A toy dinosaur's neck bends through a chain of hollow bands. This is the upper half of the first one. Datum: the band's rear pivot, on the plane where its halves meet; x rearward along the neck, z up.

- Behind: a fixed round collar, radius 26, wall 1.7, reaching to x −4 at the top, its sides cut back to x 0.5. It has a 4.2 mm upright hole at x 0, and a flange of radius 27.5 from x 7.8 on. The body's wall stands at x 10.
- Ahead: the next band turns about x −24. Its 4 mm pin points down from z 23 to 20.5, and its rim, inner radius 25.5, ends at x −19.5.
- A drive bar, 2.5 thick, lies from z −2.5 to 0 and must turn with the band. It has 4.8 mm eyes at (−11.5, ±15).
- Swing: ±9.5° on the collar, ±5° to the next band, without gaps for fingers.
- Four leads pass along the middle at z 10.
- A child may lift the toy by the head: 11 N along the neck, shared with the lower half.
- 100,000 a year.

The band has to lap over the collar and under the next band. Its rear rim, radius 31, reaches 4.5 mm past the pivot; at full swing it still clears the body's wall. But the groove between rim and wall, 5.5 mm wide at rest, opens to over 10 mm on one side and closes to under 1 mm as the neck swings back, so it can nip a child's finger. The body's designer is therefore asked to widen the wall, which ends at radius 31.5 at the top, to radius 34, and to give it a fixed lip round the rim, 2 mm thick, of inner radius 32, from x 10 forward to x −2. At full swing the rim reaches out to radius 31.3 and forward to x −0.7, so it clears the lip and stays under it, and the gap at the lip's mouth stays under 3 mm. Until the body has this lip, the groove remains a gap for fingers, and the band must not be made. A narrower nose, radius 22.8, enters the band ahead. The nose's sides are cut back obliquely, so that it can swing.

It is an ABS moulding with a 1.7 mm wall that draws straight up. A 4 mm peg points down from the roof into the collar's hole, and the nose has a 4.2 mm hole for the next band's pin. With 5.5 N on the peg, 1.5 mm from its root, the stress is 1.3 MPa.

Two screw bosses, 4.6 mm across, pass through the bar's eyes, and their ribs end at z 0 as shoulders. The screws from the lower half thus clamp the bar between both shells. The middle stays open for the leads. A field of scales, sunk 0.5 mm, decorates the top. With even flanks, those more than 36° from the crown would be undercut on their lower side, by some 0.15 mm at 60°. From 33° on, each scale's root is therefore shifted down the side, until its lower flank leans at least 3° with the draw.

The part in CadQuery (millimetres):

```python
"""Neck band 1 upper."""

import math
import cadquery as cq

DRAFT = 0.75  # ribs, bosses and bores
WALL = 1.7
CLOSE_PLAY = 0.2  # on the diameter of the moulded pivots whose play adds up
LEAD_IN = 0.4  # the chamfer on pegs and posts
FIELD_DEEP = 0.5  # the sunk fields that carry the scales
SCALE_HIGH, SCALE_ROOT = 0.3, 0.45
SCALE_DRAFT = 3  # the least lean of a scale's lower flank with the draw
SEGMENT_SCALE = 4.2
SCREW_PILOT, SCREW_BOSS = 1.75, 4.6  # tapping screw 2.2 x 6.5
SPIGOT = 1.0  # a boss enters its well
NECK_PITCH = 24  # root to band 2
OVERLAP, NOSE, PEG = 4.5, 5, 4  # a rim reaches past its pivot; a nose reaches past its pivot; pivot pegs
SOCKET_R, NOSE_R = 26, 22.8  # the nose that this band holds, and its own
BAND = [(-17, 26.8), (-8, 28.2), (0, 30), (OVERLAP, 31)]  # outline from the front: x, radius
BAND_FIELD = (-15, -1.5, 25.5)  # from, to, half width
BAND_SCREW, BAND_SPREAD = -11.5, 15
SPINE_THICK = 2.5
TOP = 40  # above the skin everywhere


def cos(degrees):
    return math.cos(math.radians(degrees))


def sin(degrees):
    return math.sin(math.radians(degrees))


def tan(degrees):
    return math.tan(math.radians(degrees))


def polar(radius, angle, centre=(0, 0)):
    return centre[0] + radius * cos(angle), centre[1] + radius * sin(angle)


def bearing(a, b):
    """The direction from a to b, in degrees."""
    return math.degrees(math.atan2(b[1] - a[1], b[0] - a[0]))


def between(table, x):
    """The value at x on straight lines through the (x, value) pairs."""
    table = sorted(table)
    k = min(max(sum(p[0] <= x for p in table), 1), len(table) - 1)
    (a, u), (b, v) = table[k - 1], table[k]
    return u + (v - u) * (x - a) / (b - a)


def pin(at, z0, z1, d):
    """A round feature along z, d across at z0, that widens toward z1 by the draft."""
    return cq.Solid.makeCone(d / 2, d / 2 + tan(DRAFT) * (z1 - z0), z1 - z0, cq.Vector(*at, z0))


def post(at, z0, z1, d, lead=LEAD_IN):
    """A pin that narrows downward from z0, and whose end at z1 is chamfered."""
    r = d / 2 - tan(DRAFT) * (z0 - z1)
    profile = [(0, z0), (d / 2, z0), (r, z1 + lead), (r - lead, z1), (0, z1)]
    return cq.Workplane("XZ", origin=(*at, 0)).polyline(profile).close().revolve(360, (0, 0, 0), (0, 1, 0))


def inset(points, by):
    """The polygon with each side moved inward."""
    turn = math.copysign(1, sum(a[0] * b[1] - a[1] * b[0] for a, b in zip(points, points[1:] + points[:1])))
    out = []
    for a, p, b in zip(points[-1:] + points[:-1], points, points[1:] + points[:1]):
        u, v = polar(1, bearing(a, p) + 90 * turn), polar(1, bearing(p, b) + 90 * turn)
        reach = by / (1 + u[0] * v[0] + u[1] * v[1])
        out.append((p[0] + (u[0] + v[0]) * reach, p[1] + (u[1] + v[1]) * reach))
    return out


def block(x0, x1, y0, y1, z0, z1):
    """A block that widens toward z1 by the draft."""
    grow = 2 * tan(DRAFT) * (z1 - z0)
    return (
        cq.Workplane("XY", origin=((x0 + x1) / 2, (y0 + y1) / 2, z0))
        .rect(x1 - x0, y1 - y0)
        .workplane(offset=z1 - z0)
        .rect(x1 - x0 + grow, y1 - y0 + grow)
        .loft(ruled=True)
    )


def within(points, p):
    """Whether p lies inside the polygon."""
    return sum((a[1] > p[1]) != (b[1] > p[1]) and p[0] < a[0] + (b[0] - a[0]) * (p[1] - a[1]) / (b[1] - a[1]) for a, b in zip(points, points[1:] + points[:1])) % 2 == 1


def honeycomb(points, pitch):
    """The centres of the cells that fill the polygon."""
    x0, x1, y0, y1 = (f(p[i] for p in points) for i in (0, 1) for f in (min, max))
    columns, rows = int((x1 - x0) / pitch / cos(30) / 2) + 1, int((y1 - y0) / pitch / 2) + 1
    cells = [((x0 + x1) / 2 + i * pitch * cos(30), (y0 + y1) / 2 + (j + i % 2 / 2) * pitch) for i in range(-columns, columns + 1) for j in range(-rows - 1, rows + 1)]
    return [c for c in cells if all(within(points, polar(0.3 * pitch, a, c)) for a in range(0, 360, 60))]


def scale(p, n, pitch):
    """A six-sided scale at p. Where the skin is steep, the scale's root is shifted downhill, so that its lower flank draws."""
    narrower = 1.1
    lean = math.degrees(math.acos(min(n.z, 1)))
    shift = max((SCALE_ROOT + SCALE_HIGH) * tan(lean + SCALE_DRAFT) - narrower / 2, 0)
    shift = math.copysign(shift, n.y)
    return (
        cq.Workplane(cq.Plane(origin=p, xDir=cq.Vector(1, 0, 0) - n * n.x, normal=n))
        .workplane(offset=-SCALE_ROOT)
        .center(0, shift)
        .polygon(6, 0.9 * pitch / cos(30))
        .workplane(offset=SCALE_ROOT + SCALE_HIGH)
        .center(0, -shift)
        .polygon(6, (0.9 * pitch - narrower) / cos(30))
        .loft(ruled=True)
    )


def body_curve(wall=0.0):
    """The points of the body's curved outline: x, radius."""
    (x0, r0), (x1, r1) = BAND[0], BAND[-1]
    return [(x0 + wall + 0.7, r0 - wall), *((x, r - wall) for x, r in BAND[1:-1]), (x1 - 0.6 * (not wall), r1 - wall)]


def segment_skin(wall=0.0):
    """A nose that lies in the segment ahead, a shoulder, and the body. With wall: the room inside, open at both ends."""
    (x0, r0), (x1, r1), past = BAND[0], BAND[-1], 2 * bool(wall)
    front = nose_x - NOSE - past
    body = body_curve(wall)
    rim = [(x1 + past, r1 - wall)] if wall else [(x1 - 0.3, r1 - 0.4), (x1 + 0.2, r1 - 3)]
    profile = (
        cq.Workplane("XY")
        .moveTo(front, 0)
        .lineTo(front, NOSE_R - 0.9 - wall)
        .lineTo(nose_x - 1.5, NOSE_R - wall)
        .lineTo(x0 - 0.6 + wall, NOSE_R - wall)
        .lineTo(x0 + wall, r0 - wall - 0.7)
        .lineTo(*body[0])
        .spline(body[1:], includeCurrent=True)
    )
    for point in rim:
        profile = profile.lineTo(*point)
    profile = profile.lineTo(rim[-1][0], 0).close()
    if wall:
        # whole, with its seam underneath
        return profile.revolve(360, (0, 0, 0), (1, 0, 0)).rotate((0, 0, 0), (1, 0, 0), -90)
    return profile.revolve(180, (0, 0, 0), (1, 0, 0))


def radius_and_slope(curve, x):
    """The height of the curve over the x axis at x, and its slope there."""
    low, high = 0.0, 1.0
    for _ in range(40):
        middle = (low + high) / 2
        if curve.positionAt(middle).x < x:
            low = middle
        else:
            high = middle
    way = curve.tangentAt(low)
    return curve.positionAt(low).y, way.y / way.x


nose_x = -NECK_PITCH
level = -SPINE_THICK  # of the joint
step = level + SPINE_THICK  # four ribs end at that height, and hold a lever on it
screws = [(BAND_SCREW, s * BAND_SPREAD) for s in (-1, 1)]

# The room inside, less the bosses, their ribs and webs to the shoulder
room = segment_skin(WALL)
rib = SCREW_BOSS / 2 + 0.55 + 0.5
for x, y in screws:
    room = room.cut(pin((x, y), step, TOP, SCREW_BOSS + 0.4))
    for turn in (45, 135):
        room = room.cut(block(-rib, rib, -0.55, 0.55, step, TOP).rotate((0, 0, 0), (0, 0, 1), turn).translate((x, y, 0)))
    room = room.cut(block(BAND[0][0] + 0.9, x, y - 0.6, y + 0.6, 7, TOP))

# A thrust face over the nose that this piece holds, and the peg that enters it
room = room.cut(pin((0, 0), SOCKET_R + 0.2, SOCKET_R + 9, PEG + 2.2))
room = room.cut(post((0, 0), SOCKET_R + 1, SOCKET_R - WALL - 0.6, PEG + 0.03))

half = segment_skin().cut(room)

# Spigots that locate the bosses in the wells opposite, and the screws' pilot holes
for at in screws:
    half = half.union(post(at, step + 0.5, level - SPIGOT, SCREW_BOSS - 0.02 + 0.02 * (step - level), lead=0.3))
mouth, end = level - SPIGOT, level + 8.5 * SCREW_PILOT
for at in screws:
    half = half.cut(
        cq.Solid.makeCone((SCREW_PILOT + 0.02) / 2, SCREW_PILOT / 2 - tan(0.55) * (end - mouth), end - mouth + 1, cq.Vector(*at, mouth - 1))
    )

# The pivot's bore in the nose
half = half.cut(cq.Workplane("XY", origin=(nose_x, 0, NOSE_R - 5)).circle((PEG + CLOSE_PLAY) / 2).extrude(7))

# The nose's sides are cut back, so that it can swing
relief = [(nose_x + 1.5, -32), (nose_x - NOSE + 0.5, -2), (nose_x - NOSE + 0.5, 2), (nose_x + 1.5, 32), (nose_x - 15, 32), (nose_x - 15, -32)]
half = half.cut(
    cq.Solid.makeLoft(
        [
            cq.Wire.makePolygon([cq.Vector(*p, -15) for p in relief], close=True),
            cq.Wire.makePolygon([cq.Vector(*p, 40) for p in inset(relief, -tan(DRAFT) * 55)], close=True),
        ],
        True,
    )
)

# The sunk field
x0, x1, wide = BAND_FIELD
grow = 2 * tan(DRAFT) * 60
lower = cq.Sketch().rect(x1 - x0, 2 * wide).vertices().fillet(1.5).reset()
upper = cq.Sketch().rect(x1 - x0 + grow, 2 * wide + grow).vertices().fillet(1.5).reset()
field = (
    cq.Workplane("XY", origin=((x0 + x1) / 2, 0, 0))
    .placeSketch(lower, upper.moved(cq.Location(cq.Vector(0, 0, 60))))
    .loft(ruled=True)
)
half = half.cut(field.cut(segment_skin(FIELD_DEEP)))


# The scales
def arc(x):
    radius = between(BAND, x)
    return radius * min(math.asin(min(wide / radius, 1)), math.radians(68))


floor = cq.Edge.makeSpline([cq.Vector(x, r, 0) for x, r in body_curve(FIELD_DEEP)])
scales = []
for x, s in honeycomb([(x0, -arc(x0)), (x1, -arc(x1)), (x1, arc(x1)), (x0, arc(x0))], SEGMENT_SCALE):
    angle = s / between(BAND, x)
    r, slope = radius_and_slope(floor, x)
    p = cq.Vector(x, r * math.sin(angle), r * math.cos(angle))
    n = cq.Vector(-slope, math.sin(angle), math.cos(angle)).normalized()
    scales.append(scale(p, n, SEGMENT_SCALE).val())

result = half.union(cq.Workplane("XY").newObject(scales))
```
